A welding robot's forearm carries the wrist between two supports; a torch cable leaves a 30 mm conduit on its roll axis and passes through the wrist. Measured from the wrist centre, the roll reducer's 104 mm output ends 465 mm back, with eight M5 on a 76 mm circle. To one side, the bend reducer seats 66 mm out: 78 mm body, 96 mm flange, eight M4 on 88 mm. To the other side, a 60 × 78 × 10 mm bearing lies 88 to 98 mm out and must float 1 mm. The wrist's ring spans 57 mm to the reducer's side and 76 mm to the other, its ears 36 and 79.5 mm. Two 60 mm square motors, 130 mm long, drive belts outboard of these seats at centre distances of 354 and 283 mm. Each hangs on a sliding plate, held by four M4 on 80 × 40 mm. Their leads come in round the conduit, through a 60 mm bush with a 64 × 2 mm collar in the roll flange; an 8 mm spatter shield snaps into the cable's tube 224 mm back. The roll joint sees about 100 N m of bending at rest. Spatter is constant; 600 a year.

The torch cable passes through the wrist, so the forearm is a fork with beams 62 and 90 mm from the centre plane, 5 and 14 mm clear of the wrist's ring.

Both motors lie across the root, 60 mm above the roll axis, with the conduit running beneath them. The belts' lengths place them 349 and 276 mm back, which leaves 13 mm between their frames. Each enters through a window in its own beam, and its belt runs along a 21.5 mm deep pocket in the beam's outer face, ready for a screwed cover. That cover must be domed, since the belts stand 2 to 3 mm out of the pockets' rims, the pulleys 4 to 4.5 mm and the ends of the motors' shafts 6 mm.

This hollow shape suits a cored sand casting in A356, with outer walls of 5 to 7 mm. Strength is no issue: the motors' room cuts away the top of the 100 mm tube, but 100 N m on the trough that is left, with its 5 mm wall, is still only about 10 MPa, and the box round the motors shares it.

The bearing's seat is 11 mm deep for a 10 mm ring, so the reducer alone locates the wrist along the bend axis. Seats, pocket rims and the roll flange are milled.

The model, in build123d:

```python
"""Forearm."""

import functools
import math
from collections import namedtuple
from build123d import *

FOREARM_L = 660  # along J4 to the wrist centre
DRAFT = 1.5
STOCK = 2.5  # on the machined faces of castings
SEAT_PLAY = 0.02
LEAD_IN = 0.8  # chamfer at the mouth of a fit
ZERO_D, ZERO_DEPTH = 4, 3  # zero marks: two holes across a joint take a gauge's pins when the axis stands at zero
Wave = namedtuple("Wave", "flange flange_t circle screw screws body back front output face output_circle output_screw")
WAVE_J4 = Wave(142, 10, 130, 5, 12, 118, 40, 18, 104, 28, 76, 5)
WAVE_J5 = Wave(96, 7, 88, 4, 8, 78, 0, 28, 70, 32, 62, 3)
J4_OUTPUT_ANGLES = [22.5 + 45 * k for k in range(8)]
Stage = namedtuple("Stage", "pitch driven driver belt")
STAGE_J5 = Stage(3, 40, 24, 268)
STAGE_J6 = Stage(3, 72, 24, 237)
J4_SEAT_X = -167
TIP_R, FORK_TOP, FORK_LOW, FORK_REAR = 62, 106, 13, 445
FAR_INNER, FAR_OUTER, NEAR_INNER, NEAR_OUTER = 62, 90, -90, -118
FORK_WALL, FORK_SWELL, ROOT_X, MOUTH = 6, 2.3, 248, (154, 232)  # root wall on the axis; the tube's slanted mouth
TUBE_R, DISC_R, DISC_FRONT, DISC_SEAT, DISC_REAR = 50, 78, 444, 451, 470
TUBE_HOLE_X, TUBE_HOLE_ANGLE = 381, 195  # small hole in the tube's near side
TIP_HOLE = (-57, 57, 0)  # and one in the front of the far tip's boss
J5_SEAT_Y, J6_SEAT_Y, J5_BOSS_Y, J6_BOSS_Y = 66, -94, 38, -84
WRIST_MOTOR_Z = 60
NEAR_BEARING_Y, TRUNNION_FLOAT = -88, 1  # its outer ring is free along the axis; the reducer alone locates the wrist
SHIELD_X = 224
SHIELD_T = 8
FOREARM_EARTH, EARTH_WAY = (412, 60), (380, 60)  # stud in the near belt pocket, and its lead's hole
CABLE_BORE = 60
COLLAR_D = 64
COLLAR_T = 2
PLATE_L = 96
PLATE_SLOTS = (80, 40)
COVER_SCREWS = [(21, 54), (242, 99), (433, 79), (435, 22), (264, 19.5), (45, -37), (-54, -13.5)]
X, Y, Z = Vector(1, 0, 0), Vector(0, 1, 0), Vector(0, 0, 1)


def polar(r, degrees):
    return r * math.cos(math.radians(degrees)), r * math.sin(math.radians(degrees))


def on(at, way):
    """The plane through a point that faces the given way."""
    return Plane(origin=at, z_dir=way, x_dir=Y if abs(way.X) > 0.9 else X)


def side(y):
    """Sketch plane at y, drawn in x and z."""
    return Plane.XZ.offset(-y)


def spots(plane, points):
    return [plane.from_local_coords(tuple(p)) for p in points]


def circle_of(plane, d, angles):
    return spots(plane, [polar(d / 2, a) for a in angles])


def grid(w, h, u=0, v=0):
    return [(u + i * w / 2, v + j * h / 2) for i, j in ((-1, -1), (1, -1), (1, 1), (-1, 1))]


def frame(u0, u1, v0, v1, r=0):
    return [(u0, v0, r), (u1, v0, r), (u1, v1, r), (u0, v1, r)]


def hub(u, v, r):
    """A circle that an outline wraps round; other nodes are corners (u, v) or (u, v, radius)."""
    return (u, v, r, True)


def rounds(nodes, inset=0):
    """An anticlockwise outline as its rounds: (start, middle, end, radius), joined by straight lines."""
    wrap = [n[2] if len(n) > 3 else 0 for n in nodes]
    heading = [math.atan2(b[1] - a[1], b[0] - a[0]) + math.asin((ra - rb) / math.dist(a[:2], b[:2]))
               for a, b, ra, rb in zip(nodes, nodes[1:] + nodes[:1], wrap, wrap[1:] + wrap[:1])]
    result = []
    for k, node in enumerate(nodes):
        into, u, v = heading[k - 1], node[0], node[1]
        turn = (heading[k] - into) % math.tau if wrap[k] else (heading[k] - into + math.pi) % math.tau - math.pi
        r = wrap[k]
        if not r:
            r = math.copysign(node[2], turn) if len(node) > 2 else 0
            if r * turn <= inset * turn or not r:
                r = inset
            u, v = u - r * math.sin(into + turn / 2) / math.cos(turn / 2), v + r * math.cos(into + turn / 2) / math.cos(turn / 2)
        r -= inset
        result.append((*[(u + r * math.sin(into + turn * t), v - r * math.cos(into + turn * t)) for t in (0, 0.5, 1)], r))
    return result


def outline(nodes, inset=0):
    parts, edges = rounds(nodes, inset), []
    for (start, middle, end, r), following in zip(parts, parts[1:] + parts[:1]):
        if r:
            edges.append(Edge.make_three_point_arc(start, middle, end))
        if math.dist(end, following[0]) > 1e-6:
            edges.append(Edge.make_line(end, following[0]))
    return Face(Wire(edges))


def lean(height, degrees=DRAFT):
    return abs(height) * math.tan(math.radians(degrees))


def turned(plane, profile, mode=Mode.ADD):
    """Revolves a profile of (radius, height) about the plane's normal."""
    section = Plane(origin=plane.origin, x_dir=plane.x_dir, z_dir=-plane.y_dir)
    revolve(section * outline(profile), Axis(plane.origin, plane.z_dir), mode=mode)


def prism(sketch_plane, nodes, start, end, inset=0, mode=Mode.ADD):
    extrude(sketch_plane(start) * outline(nodes, inset), amount=abs(end - start), dir=(sketch_plane(end).origin - sketch_plane(start).origin).normalized(), mode=mode)


def drafted(sketch_plane, nodes, parting, *ends, inset=0, draft=DRAFT, edge=0, mode=Mode.ADD):
    """An outline drawn with draft from its parting to one or two ends, whose edges may be rounded."""
    with BuildPart(mode=Mode.PRIVATE) as block:
        loft([sketch_plane(h) * outline(nodes, inset + lean(h - parting, draft)) for h in sorted({parting, *ends})], ruled=True)
        if edge:
            fillet([e for e in block.edges() if any(all(abs(sketch_plane(h).to_local_coords(e @ t).Z) < 1e-4 for t in (0, 0.5, 1)) for h in ends)], edge)
    add(block.part, mode=mode)


def pins(points, way, d, length, mode=Mode.SUBTRACT):
    """Cylinders from each point, into the face that looks the given way."""
    with Locations(*[on(p, way) for p in points]):
        Cylinder(d / 2, length, align=(Align.CENTER, Align.CENTER, Align.MAX), mode=mode)


Seat = namedtuple("Seat", "at way d depth fit lead_in", defaults=(0, False, LEAD_IN))  # a round floor; a fit has a lead-in
Flat = namedtuple("Flat", "plane way nodes grow height", defaults=(0, 8))  # a faced area or pocket
Holes = namedtuple("Holes", "points way d depth kind", defaults=("drill",))  # drill, blind, sink, countersink, ream, tap, tap through
BackFace = namedtuple("BackFace", "at way radius angles d width")  # the far side of a wall, cut by a disc on an arc
THREAD_PITCH = {3: 0.5, 4: 0.7, 5: 0.8, 6: 1, 8: 1.25, 10: 1, 12: 1.75}  # M10 is a fine thread
TAP_DRILL = {3: 2.5, 4: 3.3, 5: 4.2, 6: 5, 8: 6.8, 10: 9, 12: 10.2}
CLEARANCE = {3: 3.4, 4: 4.5, 5: 5.5, 6: 6.6, 8: 9, 10: 11}
POINT, JIG_POINT = math.tan(math.radians(20)), math.tan(math.radians(31))  # of a 140 and a 118 degree drill


def pilot(holes):
    """Diameter and full depth of the drill that goes before a tap or reamer."""
    if holes.kind == "ream":
        return round(holes.d - 0.2, 1), holes.depth + 1
    return TAP_DRILL[holes.d], holes.depth + 3 * THREAD_PITCH[holes.d]


def machine(cuts):
    """Takes the machined features out of the part that is being built."""
    for cut in cuts.values():
        if isinstance(cut, Seat):
            r, c = cut.d / 2, cut.lead_in * cut.fit
            mouth = [(r, -c), (r + c, 0), (r + c, 0.1)] if c else [(r, 2 * STOCK + 1)]
            turned(on(cut.at, cut.way), [(0, -cut.depth), (r, -cut.depth), *mouth, (0, mouth[-1][1])], Mode.SUBTRACT)
        elif isinstance(cut, Flat):
            extrude(cut.plane * outline(cut.nodes, -cut.grow), amount=cut.height, dir=cut.way, mode=Mode.SUBTRACT)
        elif isinstance(cut, BackFace):
            with BuildSketch(on(cut.at, cut.way), mode=Mode.PRIVATE) as swept:
                if cut.angles:
                    SlotArc(Edge.make_three_point_arc(*[polar(cut.radius, a) for a in (cut.angles[0], sum(cut.angles) / 2, cut.angles[1])]), cut.d)
                else:
                    Circle(cut.radius + cut.d / 2)
            extrude(swept.sketch, amount=cut.width, dir=-cut.way, mode=Mode.SUBTRACT)
        else:
            r, floor = cut.d / 2, [(0, -cut.depth), (cut.d / 2, -cut.depth)]
            if cut.kind in ("tap", "ream"):
                d, depth = pilot(cut)
                floor = [(0, -depth - d / 2 * POINT), (d / 2, -depth), (d / 2, -cut.depth), (r, -cut.depth)]
            elif cut.kind == "blind":
                floor = [(0, -cut.depth - r * JIG_POINT), (r, -cut.depth)]
            elif cut.kind == "countersink":
                r += cut.depth + 0.5
            elif cut.kind != "sink":
                floor = [(0, -cut.depth - 1), (r, -cut.depth - 1)]
            with BuildPart(mode=Mode.PRIVATE) as hole:
                turned(Plane.XY, [*floor, (r, 0.5), (0, 0.5)])
            with Locations(*[on(p, cut.way) for p in cut.points]):
                add(hole.part, mode=Mode.SUBTRACT)


def zero_mark(at, way):
    return Holes([Vector(at)], way, ZERO_D, ZERO_DEPTH, "blind")


def belt_layout(stage):
    """Pitch radii, the centre distance that the belt's length gives, and the slant of its runs."""
    r1, r2 = stage.driven * stage.pitch / math.tau, stage.driver * stage.pitch / math.tau
    centres = stage.belt * stage.pitch / 2
    for _ in range(20):
        slant = math.asin((r1 - r2) / centres)
        centres = (stage.belt * stage.pitch - r1 * (math.pi + 2 * slant) - r2 * (math.pi - 2 * slant)) / (2 * math.cos(slant))
    return r1, r2, centres, slant


FORK = [hub(0, 0, TIP_R), (58, -38, 40), (228, FORK_LOW, 200), (FORK_REAR, FORK_LOW, 16), (FORK_REAR, 82, 16), (384, FORK_TOP, 60), (236, FORK_TOP, 60), (45, 60, 60)]
J5_MOTOR_X, J6_MOTOR_X = (math.sqrt(belt_layout(stage)[2] ** 2 - WRIST_MOTOR_Z ** 2) for stage in (STAGE_J5, STAGE_J6))
J5 = on((0, J5_SEAT_Y, 0), -Y)
J5_CASE_ANGLES = range(0, 360, 45)
J4_ON_FOREARM = on((J4_SEAT_X + FOREARM_L, 0, 0), -X)
J4_FACE = J4_ON_FOREARM.offset(WAVE_J4.face)


def fork_gap(shift=0):
    """Between the beams, up to the slanted root wall."""
    return [(-80, -80), (ROOT_X + 40 + shift, -80), (ROOT_X - 60 + shift, 120), (-80, 120)]


def fork_side(name, way, rim, seat, motor_x):
    return {
        f"{name} rim": Flat(side(rim), way, FORK, 6),
        f"{name} cover screws": Holes(spots(side(rim), COVER_SCREWS), way, 4, 10, "tap"),
        f"{name} plate seat": Flat(side(seat), way, frame(motor_x - PLATE_L / 2 - 4, motor_x + PLATE_L / 2 + 4, WRIST_MOTOR_Z - 31.5, WRIST_MOTOR_Z + 31.5, 8), 0, 4),
        f"{name} plate screws": Holes(spots(side(seat), grid(*PLATE_SLOTS, motor_x, WRIST_MOTOR_Z)), way, 4, 10, "tap through"),
    }


FOREARM_CUTS = {
    **fork_side("far", Y, FAR_OUTER, J5_SEAT_Y, J5_MOTOR_X),
    "J5 flange seat": Seat(J5.origin, Y, WAVE_J5.flange + 2),
    "J5 reducer bore": Seat(J5.origin, Y, WAVE_J5.body, J5_SEAT_Y - J5_BOSS_Y + 1, True),
    "J5 case screws": Holes(circle_of(J5, WAVE_J5.circle, J5_CASE_ANGLES), Y, WAVE_J5.screw, 10.5, "tap"),
    **fork_side("near", -Y, NEAR_OUTER, J6_SEAT_Y, J6_MOTOR_X),
    "earth screw": Holes(spots(side(J6_SEAT_Y - STOCK), [FOREARM_EARTH]), -Y, 5, 10 + STOCK, "tap through"),
    "earth lead": Holes(spots(side(J6_SEAT_Y - STOCK), [EARTH_WAY]), -Y, 10, 10 + STOCK),
    "bearing boss face": Seat(Vector(0, NEAR_BEARING_Y - 10, 0), -Y, 96),
    "bearing seat": Seat(Vector(0, NEAR_BEARING_Y - 10, 0), -Y, 78 + SEAT_PLAY, 10 + TRUNNION_FLOAT, True),
    "bearing shoulder": Seat(Vector(0, NEAR_BEARING_Y + TRUNNION_FLOAT, 0), -Y, 73, J6_BOSS_Y - NEAR_BEARING_Y),
    "disc face": Seat(Vector(DISC_REAR, 0, 0), X, 2 * DISC_R + 4),
    "J4 recess": Seat(Vector(DISC_REAR, 0, 0), X, WAVE_J4.output, DISC_REAR - J4_FACE.origin.X, True),
    "collar seat": Seat(J4_FACE.origin, X, COLLAR_D, COLLAR_T),
    "cable bore": Seat(J4_FACE.origin - COLLAR_T * X, X, CABLE_BORE, J4_FACE.origin.X - COLLAR_T - DISC_SEAT + STOCK + 1, True),
    "J4 screw holes": Holes(circle_of(J4_FACE, WAVE_J4.output_circle, J4_OUTPUT_ANGLES), X, CLEARANCE[5], J4_FACE.origin.X - DISC_SEAT + STOCK),
    "J4 dowel": Holes(circle_of(J4_FACE, WAVE_J4.output_circle, [0]), X, 5, 6.5, "ream"),
    "J4 screw seat": BackFace(Vector(DISC_SEAT, 0, 0), X, 18.5, None, 50, 4),
}
FOREARM_HOLES = {"J4 zero mark": zero_mark((DISC_REAR - 7, DISC_R, 0), Y), "J5 zero mark": zero_mark((0, J5_BOSS_Y + 5, 48.5), Z),
                 "tip hole": Holes([Vector(TIP_HOLE)], -X, 4, 3, "blind"),
                 "tube hole": Holes([Vector(TUBE_HOLE_X, *polar(TUBE_R, TUBE_HOLE_ANGLE))], Vector(0, *polar(1, TUBE_HOLE_ANGLE)), 5, 2, "blind")}


@functools.cache
def forearm_skin():
    with BuildPart() as skin:
        loft([side(y) * outline(FORK, -swell) for y, swell in ((NEAR_OUTER - STOCK, 0), (0, FORK_SWELL), (FAR_OUTER + STOCK, 0))], ruled=True)
        with BuildPart(mode=Mode.SUBTRACT) as gap:
            prism(side, fork_gap(), NEAR_INNER, FAR_INNER)
            fillet([e for e in gap.edges() if e.center().X > 200 and abs((e % 0.5).Y) < 0.1], 8)
        with BuildPart():  # the cable's tube and the J4 flange
            turned(on((0, 0, 0), X), [(0, 140), (TUBE_R, 140), (TUBE_R, DISC_FRONT - 5, 8), (DISC_R, DISC_FRONT, 4), (DISC_R, DISC_REAR + STOCK), (0, DISC_REAR + STOCK)])
            prism(side, [(100, -60), (MOUTH[0], -60), (MOUTH[1], 60), (100, 60)], -60, 60, mode=Mode.SUBTRACT)
        turned(on((0, 0, 0), Y), [(0, J5_BOSS_Y), (48, J5_BOSS_Y, 2), (49, J5_BOSS_Y + 9, 2), (56, J5_BOSS_Y + 13, 3), (58, FAR_INNER + 1), (0, FAR_INNER + 1)])
        drafted(side, [(10, 40, 3), (44, 30, 3), (52, 40, 3), (40, 53, 3), (14, 59, 3)], FAR_INNER + 1, J5_BOSS_Y + 8, draft=4)  # pad on the far tip
        turned(on((0, 0, 0), Y), [(0, NEAR_INNER - 1), (49, NEAR_INNER - 1), (46, J6_BOSS_Y, 2), (0, J6_BOSS_Y)])
    return skin.part


@functools.cache
def forearm_room():
    """The motors' room with the cable's tube, and a belt pocket in each beam."""
    with BuildPart() as room:
        prism(side, FORK, J6_SEAT_Y + 10, J5_SEAT_Y - 10, inset=FORK_WALL - 1)
        prism(side, fork_gap(FORK_WALL + 1), NEAR_OUTER, FAR_OUTER, mode=Mode.SUBTRACT)
        bore, face = TUBE_R - 5, J4_FACE.origin.X + STOCK
        beads = [(bore, SHIELD_X - 5), (bore - 2, SHIELD_X - 3), (bore - 2, SHIELD_X), (bore, SHIELD_X), (bore, SHIELD_X + SHIELD_T), (bore - 2, SHIELD_X + SHIELD_T), (bore - 2, SHIELD_X + SHIELD_T + 3), (bore, SHIELD_X + SHIELD_T + 5)]
        turned(on((0, 0, 0), X), [(0, 130), (bore, 130), *beads, (bore, DISC_SEAT - STOCK, 1.5), (30 - STOCK, DISC_SEAT - STOCK), (30 - STOCK, face, 2), (WAVE_J4.output / 2 - STOCK, face, 2), (WAVE_J4.output / 2 - STOCK, DISC_REAR + 12), (0, DISC_REAR + 12)])
        for way, rim, seat, motor_x in ((1, FAR_OUTER, J5_SEAT_Y, J5_MOTOR_X), (-1, NEAR_OUTER, J6_SEAT_Y, J6_MOTOR_X)):
            floor, top = seat + way * STOCK, rim + way * 12
            with BuildPart():
                prism(side, FORK, floor, top, inset=FORK_WALL)
                pins(spots(side(top), COVER_SCREWS), way * Y, 11, abs(top - floor))
            prism(side, frame(motor_x - 33, motor_x + 33, WRIST_MOTOR_Z - 31.5, WRIST_MOTOR_Z + 31.5, 4), seat - way * 12, floor + way)
            prism(side, frame(motor_x - 24, motor_x + 24, FORK_LOW + FORK_WALL + 0.5, WRIST_MOTOR_Z, 4), seat - way * 12, floor + way)  # the motor's leads pass here
        pins([Vector(0, NEAR_INNER, 0)], Y, 92, NEAR_INNER - NEAR_BEARING_Y + 10 + STOCK)  # bearing boss
        pins([Vector(0, FAR_OUTER, 0)], Y, WAVE_J5.body - 2 * STOCK, FAR_OUTER - J5_BOSS_Y + 8, Mode.ADD)
        pins([Vector(0, NEAR_OUTER, 0)], -Y, 73 - 2 * STOCK, J6_BOSS_Y - NEAR_OUTER + 8, Mode.ADD)
    return room.part


with BuildPart() as forearm:
    add(forearm_skin())
    add(forearm_room(), mode=Mode.SUBTRACT)
    machine(FOREARM_CUTS | FOREARM_HOLES)

result = forearm.part
```
